Outer skin of a drone's left rear wing, 20 a year. It carries a lift rotor and a cruise motor. Origin: spar centre at the inner joint; u outboard, y forward, z up, mm.

- Spar: 20 × 10, toward the outer joint (332, 99, −15), ending at u 304. Section 89 × 15.4 tapering to 59 × 14.
- Inner joint: 3 mm dowels 21 ahead, 33 behind, 4 deep. Outer: 12 × 4 tongue on the spar line, 22 deep, M3 from below, 13 in.
- Lift pod: top at z −4, back end at (20, 78); spigot 20 × 10.9 × 40, 1.9 below the top; M3 from below at 5 and 35. Lifts 19 N, 90 ahead.
- Cruise mount: face at (284, 122, −26), 40 mm cup 12 deep, three radial M3, one on top, 7.5 behind the face. Pulls 31 N.
- Its controller, 46 × 26 × 20, on a 32 × 60 heat sink facing down, 45 behind the face and 19 below the axis; 2.2 screws at ±12, ±27.
- Wires, through the inner joint 10 to 17 ahead of the spar: two of 1.9 and one of 1.1 to the lift pod, two of 2.5 and one of 1.1 to the cruise controller.

Two machines hang on one slim wing, and both should pass their load to the spar by a short path. I build the wing, a stub for the lift pod and a nacelle for the cruise motor as one PA12 sintering, so there are no joints between them.

The nacelle is built round the wing, with 1.6 mm walls. Its front is bored to 40.4 mm for the cup, and three countersunk screws go in from outside, so the 31 N acts across the screws and pulls none out of plastic. A collar of nylon stays round the spar where it crosses the nacelle, open in front where the wires pass.

Underneath, a flat with a window 27.4 × 48 mm lets the controller in from below while its heat sink stays in the airflow. Bosses inside take the four small screws.

From the inner joint to the nacelle the wing is hollow in four bays, with 1 mm skins and 2 mm ribs. The wires run ahead of the spar: three turn off through the stub to the lift pod, and three go on and drop into the nacelle.

The model, in CadQuery:

```python
"""Rear outer panel left, drawn as the right-hand one and mirrored.

The axes are the aircraft's: x to the right wing tip, y to the nose, z up. The brief's origin lies at (-580, -316.3, 267), and its u runs toward -x.
"""

from math import atan, cos, hypot, pi, radians, sin, sqrt, tan
import cadquery as cq


class Station:
    """A section of the wing loop: the spar's place, chord, leading edge ahead of the spar, thickness, incidence and camber."""

    def __init__(self, x, y, z, chord, lead, thick, incidence, camber):
        self.x, self.y, self.z = x, y, z
        self.chord, self.lead, self.thick = chord, lead, thick
        self.incidence, self.camber = incidence, camber


CAMBER = 0.03  # share of the chord, highest at the spar
REAR_CORNER = (992, -194, 248, 52, 19, 13.6, 2, CAMBER)
REAR_KINK = (342, -387, 278, 110, 32, 16.5, 2, CAMBER)
REAR_SPLIT = 580
REAR_END = 912
SKIN, TRAILING_EDGE = 1, 1
END_RIB, RIB = 5, 2
SPAR_W = 20
SPAR_H = 10
SPAR_R = 2
SPAR_PLAY, SPAR_LAND, SLEEVE_T = 0.3, 19.4, 2  # both skins thicken to a bonding land along the spar; its collar in the nacelle
REAR_SPAR_X = 884
LOCATOR_D, LOCATOR_L, LOCATOR_PLAY = 3, 8, 0.2  # two dowels clock each panel on the last
REAR_DOWELS = (21, -33)  # ahead of the spar
TONGUE_L, TONGUE_W, TONGUE_T, TONGUE_HOLES = 44, 12, 4, 26
TONGUE_PLAY, TONGUE_SEAT, LEAD_IN = 0.4, 5.4, 0.8
TIP_TONGUE = 0  # ahead of the spar
REAR_DUCT = (13.4, -0.8, 7, 8)
CRUISE_DUCT = (13.4, -0.8, 7, 4.4)
REAR_LIFT_X = 600
REAR_REACH = 135
REAR_POD_Z = 263
POD_END = (90, 13, -16.5, 3, 3.4)
POD_WALL = 1.6
REAR_POD_SCREWS = (95, 125)
PLUG_W, PLUG_Z, PLUG_L = 20, (-12.8, -1.9), 40  # the rear pod's spigot
STUB_SEAT, STUB_WIRES = -16.2, -4.7
PLATE_L = 60
CONTROLLER_L = 46
CRUISE_CONTROLLER_W = 26
CONTROLLER_H = 13.6
CRUISE_X, CRUISE_Y, CRUISE_Z = 864, -194, 241
NACELLE = [(-2, 23, -23, 23, 2), (-14, 23.5, -23.5, 23.5, 2), (-34, 23, -23, 23, 2.2), (-58, 20, -21, 20, 2.6), (-76, 15, -16, 15, 2.6), (-87, 4, 1, 9, 2.2)]
NACELLE_FLAT, NACELLE_PLATE_Y = -19, -45
SINK_W = 32
SINK_HOLES = [(x, y) for x in (-12, 12) for y in (-27, 27)]
MOUNT_D = 46
MOUNT_SPIGOT = 40
MOUNT_CUP = 32
MOUNT_L = 12
MOUNT_SCREW_Z = -7.5
MOUNT_SCREWS = (30, 150, 270)
M3_CLEAR = 3.4
M3_SINK = 6.8
PILOT_D = 1.7
SEAT_PLAY = 0.4
X, Y, Z = cq.Vector(1, 0, 0), cq.Vector(0, 1, 0), cq.Vector(0, 0, 1)


def rod(start, end, d):
    """A round boss or bore between two points."""
    way = end - start
    return cq.Solid.makeCylinder(d / 2, way.Length, start, way)


def block(xs, ys, zs, on):
    """A pad or pocket between limits on a plane's three axes."""
    sizes = (max(v) - min(v) for v in (xs, ys, zs))
    return cq.Workplane(shifted(on, min(xs), min(ys), min(zs))).box(*sizes, centered=False)


def plate(on, w, h, r, depth):
    """A pad or pocket with round corners, standing on a plane."""
    outline = cq.Sketch().rect(w, h).vertices().fillet(r)
    return cq.Workplane(on).placeSketch(outline).extrude(depth)


def countersink(seat, inward, depth):
    """The hole for an M3 countersunk screw whose head lies at seat, square to Y."""
    return (
        cq.Workplane(cq.Plane(seat, Y.cross(inward), Y * -1))
        .polyline([(0, -15), (M3_SINK / 2, -15), (M3_SINK / 2, 0), (3.36, 0), (M3_CLEAR / 2, 1.66), (M3_CLEAR / 2, depth), (0, depth)])
        .close()
        .revolve(360, (0, 0, 0), (0, 1, 0))
    )


def lead_in(mouth, w, h):
    """Flares the mouth of a socket w by h that runs along the plane's Z."""
    return (
        cq.Workplane(shifted(mouth, z=-3))
        .rect(w + 4 * LEAD_IN, h + 4 * LEAD_IN)
        .workplane(offset=2)
        .rect(w + 4 * LEAD_IN, h + 4 * LEAD_IN)
        .workplane(offset=4)
        .rect(w - 2 * LEAD_IN, h - 2 * LEAD_IN)
        .loft(ruled=True)
    )


def both(v):
    return -v, v


def shifted(plane, x=0, y=0, z=0):
    return cq.Plane(plane.toWorldCoords((x, y, z)), plane.xDir, plane.zDir)


def rear_wing(x):
    share = (x - REAR_KINK[0]) / (REAR_CORNER[0] - REAR_KINK[0])
    return Station(*((1 - share) * a + share * b for a, b in zip(REAR_KINK, REAR_CORNER)))


def spot(s, ahead=0, above=0):
    """A point of a section, measured from the spar along the mean line and above it."""
    droop = s.camber * s.chord * (ahead / (s.lead if ahead > 0 else s.chord - s.lead)) ** 2
    return cq.Vector(s.x, s.y + ahead, s.z + above + ahead * tan(radians(s.incidence)) - droop)


SPANWISE = (spot(rear_wing(400)) - spot(rear_wing(300))).normalized()


def on_spar(x, ahead=0, above=0):
    """A cross-section of the spar, or of a lane beside it: X forward, Y upward, Z outboard."""
    s = rear_wing(x)
    chord = Y + Z * tan(radians(s.incidence))
    return shifted(cq.Plane(spot(s), chord - SPANWISE * SPANWISE.dot(chord), SPANWISE), ahead, above)


def half_depth(u, thick):
    """NACA four-digit thickness at the share u of the chord, with a blunt trailing edge."""
    return 5 * thick * (0.2969 * sqrt(u) - 0.126 * u - 0.3516 * u**2 + 0.2843 * u**3 - 0.1036 * u**4) + TRAILING_EDGE / 2 * u**2


def profile(chord, thick, inset=0, last=1):
    """Points (behind the leading edge, above the chord) round an aerofoil, or round the room inside its skin."""
    upper = []
    for k in range(1, 10):
        u = last * (1 - cos(k * pi / 18))
        lean = atan((half_depth(u + 1e-4, thick) - half_depth(u, thick)) / (1e-4 * chord))
        upper.append((u * chord + inset * sin(lean), half_depth(u, thick) - inset * cos(lean)))
    return [*upper[::-1], (inset, 0), *((back, -up) for back, up in upper)]


def closed(points):
    return cq.Wire.assembleEdges([cq.Edge.makeSpline(points, parameters=list(range(len(points)))), cq.Edge.makeLine(points[-1], points[0])])


def wing_loft(stations, inset=0, last=1):
    return cq.Solid.makeLoft([closed([spot(s, s.lead - back, up) for back, up in profile(s.chord, s.thick, inset, last)]) for s in stations])


def run_length(start, end):
    return (spot(rear_wing(end)) - spot(rear_wing(start))).Length


def bays(start, end, count, last=0.84):
    """The rooms between a panel's ribs, ahead of and behind the spar."""
    pitch = (end - start + RIB) / count
    rooms = [wing_loft([rear_wing(start + k * pitch), rear_wing(start + (k + 1) * pitch - RIB)], SKIN, last) for k in range(count)]
    land = block(both(SPAR_LAND / 2), both(20), (-20, run_length(start, end) + 20), on_spar(start))
    return cq.Workplane(obj=cq.Compound.makeCompound(rooms)).cut(land, clean=False)


def duct(start, end, ahead, above, w, h):
    return plate(on_spar(start, ahead, above), w, h, 2, run_length(start, end))


def spar_bore(start, end):
    return plate(on_spar(start), SPAR_W + SPAR_PLAY, SPAR_H + SPAR_PLAY, SPAR_R + SPAR_PLAY / 2, run_length(start, end))


def dowel_holes():
    reach = SPANWISE * (LOCATOR_L / 2 + 0.2)
    middles = [spot(rear_wing(REAR_SPLIT), ahead) for ahead in REAR_DOWELS]
    return [rod(middle - reach, middle + reach, LOCATOR_D + LOCATOR_PLAY) for middle in middles]


HEAD_TONGUE = cq.Plane(spot(rear_wing(REAR_END), TIP_TONGUE), X, Z)


def tongue_socket(tongue, end):
    """The socket for a tongue's inner (-1) or outer (1) end, and the hole for its screw."""
    depth = TONGUE_T + TONGUE_PLAY
    return [
        plate(shifted(tongue, z=-depth / 2), TONGUE_L + 1, TONGUE_W + TONGUE_PLAY, 4, depth),
        lead_in(cq.Plane(tongue.origin, tongue.yDir, tongue.xDir * end), TONGUE_W + TONGUE_PLAY, depth),
        countersink(tongue.toWorldCoords((end * TONGUE_HOLES / 2, 0, -TONGUE_SEAT)), tongue.zDir, TONGUE_SEAT + 3.4),
    ]


LIFT = rear_wing(REAR_LIFT_X)
REAR_POD = cq.Plane(cq.Vector(REAR_LIFT_X, LIFT.y + LIFT.lead + REAR_REACH, REAR_POD_Z), X * -1, Z)
NACELLE_AXIS = cq.Plane(cq.Vector(CRUISE_X, CRUISE_Y, CRUISE_Z), X, Z)
CRUISE_FACE = cq.Plane(NACELLE_AXIS.origin, X, Y)
NACELLE_PLATE = cq.Plane(NACELLE_AXIS.toWorldCoords((0, NACELLE_PLATE_Y, NACELLE_FLAT)), X, Z * -1)


def oval(y, w, low, high, n, on):
    """A section across y: an ellipse if n is 2."""
    middle, h = (low + high) / 2, (high - low) / 2
    turns = [(sin(k * pi / 24), cos(k * pi / 24)) for k in range(25)]
    reach = [(s**n + abs(c) ** n) ** (-1 / n) for s, c in turns]
    halves = []
    for side in (1, -1):
        points = [on.toWorldCoords((side * w * s * r, y, middle + side * h * c * r)) for (s, c), r in zip(turns, reach)]
        tangents = [on.xDir * (way * side * w * pi / 24) for way in (1, -1)]
        halves.append(cq.Edge.makeSpline(points, tangents=tangents, parameters=list(range(25)), scale=False))
    return cq.Wire.assembleEdges(halves)


def hull(rows, on):
    return cq.Solid.makeLoft([oval(*row, on) for row in rows])


def inside(rows, wall):
    """The rows of the room behind a wall of even thickness."""
    room = []
    for k, (y, w, low, high, n) in enumerate(rows):
        a, b = rows[max(k - 1, 0)], rows[min(k + 1, len(rows) - 1)]
        side, floor, roof = (wall * hypot(1, (b[i] - a[i]) / (b[0] - a[0])) for i in (1, 2, 3))
        room.append((y, w - side, low + floor, high - roof, n))
    return room


def stub(pod):
    """The dark stub that carries a rear pod."""
    nose = spot(LIFT, LIFT.lead).z - pod.origin.z
    y, w, low, _, n = POD_END
    rows = [
        (y, w, low, 0, 4), (99, w, low, 0.4, 4), (108, w, low, 1, 4), (126, w, low, max(2, nose + 2.5), n),
        (143, w - 0.5, nose - 16, max(4, nose + 4), 2.8), (157, 9, nose - 9, nose + 3, 2.4), (169, 3, nose - 3, nose + 1, 2.2),
    ]
    return hull(rows, pod)


def stub_socket(pod):
    start = POD_END[0]
    plug = cq.Plane(pod.toWorldCoords((0, start - 1, sum(PLUG_Z) / 2)), pod.xDir, pod.yDir)
    mouth, lane = pod.toWorldCoords((0, start + PLUG_L - 3, STUB_WIRES)), spot(LIFT, REAR_DUCT[0] + 1, REAR_DUCT[1])
    return [
        plate(plug, PLUG_W + SEAT_PLAY + 0.1, PLUG_Z[1] - PLUG_Z[0] + SEAT_PLAY + 0.1, 3, PLUG_L + 1.5),
        *(countersink(pod.toWorldCoords((0, y, STUB_SEAT)), Z, 5) for y in REAR_POD_SCREWS),
        plate(cq.Plane(mouth, X, lane - mouth), 13, 6, 2.5, (lane - mouth).Length),
    ]


def plate_bosses(seat, holes):
    """Keeps a room clear of the bosses under a cooling plate or heat sink."""
    return [rod(seat.toWorldCoords((x, y, 2)), seat.toWorldCoords((x, y, -7.5)), 5.4) for x, y in holes]


def plate_seat(seat, holes, width, depth):
    """The window for a motor controller and the pilot holes for what cools it."""
    return [
        plate(shifted(seat, z=-depth), width + 1.4, CONTROLLER_L + 2, 1, depth + 2),
        *(rod(seat.toWorldCoords((x, y, 1)), seat.toWorldCoords((x, y, -6.5)), PILOT_D) for x, y in holes),
    ]


def mount_screw(face, angle):
    outward = face.xDir * cos(radians(angle)) + face.yDir * sin(radians(angle))
    return countersink(shifted(face, z=MOUNT_SCREW_Z).origin + outward * (MOUNT_D / 2), outward * -1, 5)


def cut_all(body, tools):
    for tool in tools:
        body = body.cut(tool, clean=False)
    return body


def make_rear_outer_right():
    bay = cut_all(
        cq.Workplane(obj=hull(inside(NACELLE[1:-1], POD_WALL), NACELLE_AXIS)),
        [
            block(both(30), (-100, 0), (-30, NACELLE_FLAT + POD_WALL), NACELLE_AXIS),
            plate(on_spar(CRUISE_X - 30), SPAR_W + 2 * SLEEVE_T, SPAR_H + 2 * SLEEVE_T, SPAR_R + SLEEVE_T, 60),
            *plate_bosses(NACELLE_PLATE, SINK_HOLES),
        ],
    )
    room = bays(REAR_SPLIT + END_RIB, CRUISE_X - MOUNT_D / 2 - 2 * RIB, 4)
    panel = (
        cq.Workplane(obj=wing_loft([rear_wing(REAR_SPLIT), rear_wing(REAR_END)]))
        .union(cq.Workplane(obj=stub(REAR_POD)), clean=False)
        .union(cq.Workplane(obj=hull(NACELLE, NACELLE_AXIS)), clean=False)
        .union(plate(shifted(NACELLE_PLATE, z=-CONTROLLER_H), SINK_W + 1, PLATE_L + 1, 3, CONTROLLER_H + 0.5), clean=False)
        .cut(plate(NACELLE_PLATE, SINK_W + 6, PLATE_L + 2, 2, 8), clean=False)
        .cut(room, clean=False)
        .cut(bay, clean=False)
    )
    return cut_all(
        panel,
        [
            rod(CRUISE_FACE.origin, shifted(CRUISE_FACE, z=-MOUNT_L - 0.5).origin, MOUNT_SPIGOT + SEAT_PLAY),
            rod(CRUISE_FACE.origin, shifted(CRUISE_FACE, z=-MOUNT_L - 3).origin, MOUNT_CUP + 2),
            *(mount_screw(CRUISE_FACE, angle) for angle in MOUNT_SCREWS),
            *plate_seat(NACELLE_PLATE, SINK_HOLES, CRUISE_CONTROLLER_W, CONTROLLER_H + 2),
            *dowel_holes(),
            spar_bore(REAR_SPLIT - 10, REAR_SPAR_X + 0.5),
            duct(REAR_SPLIT - 10, REAR_LIFT_X, *REAR_DUCT),
            duct(REAR_LIFT_X - 10, CRUISE_X + 5, *CRUISE_DUCT),
            duct(CRUISE_X - 8, CRUISE_X + 12, REAR_DUCT[0], -SPAR_H / 2, *REAR_DUCT[2:]),  # down into the nacelle
            *stub_socket(REAR_POD),
            *tongue_socket(HEAD_TONGUE, -1),
        ],
    )


result = make_rear_outer_right().mirror("YZ").clean()
```
